A post is needed to hold the end of a robot's tool hose away from the tool flange.

It screws into a collar on the flange. There it finds an M12 thread, 23 mm deep, in a flat seat of 26 x 24 mm. From that seat outward, a split clamp with a 25.5 mm bore grips the post between 126 and 174 mm, and the hose pulls on it at 152 mm, 72 mm to one side, with about 50 N. Some users will want the clamp up to 40 mm further out. Everything swings with the flange, so weight counts. Oil mist, no other attack. Quantity: 1,200 a year.

The clamp wants a plain round post and the collar a thread, so this is a lathe part from 6061-T6 bar, 25.4 mm across.

The post is 219 mm long above its seat. The clamp ends at 174 mm in its normal place, so it can move out by 45 mm. The free end has a 1.5 mm chamfer to enter the bore.

The M12 stud is cut on the same bar, 20 mm long, and doesn't reach the bottom of the hole. The 25.4 mm shoulder therefore pulls down on the collar and takes the bending. A 9.4 mm undercut, 3 mm long, lets the thread run out so that the shoulder seats.

That undercut is the weakest section. With the clamp 40 mm further out, the hose bends the post with 50 × 192 = 9,600 N mm. If the shoulder carried nothing, the neck would see 9,600 / 81.5 = 118 MPa, less than half of this alloy's yield. The hose also twists the post with 50 × 0.072 = 3.6 N m, so the stud has to be tightened well beyond that.

The part in OpenSCAD (millimetres):

```openscad
// Holder rod.

$fn = 96;

ROD_D = 25.4;
ROD_LENGTH = 219;
ROD_STUD = 20;

HOLDER_ROD_TURNING = [
    [0, -ROD_STUD],
    [6 - 1, -ROD_STUD],
    [6, -ROD_STUD + 1],
    [6, -3],
    [4.7, -3],
    [4.7, 0],
    [ROD_D / 2, 0],
    [ROD_D / 2, ROD_LENGTH - 1.5],
    [ROD_D / 2 - 1.5, ROD_LENGTH],
    [0, ROD_LENGTH]
];

rotate_extrude()
    polygon(HOLDER_ROD_TURNING);
```
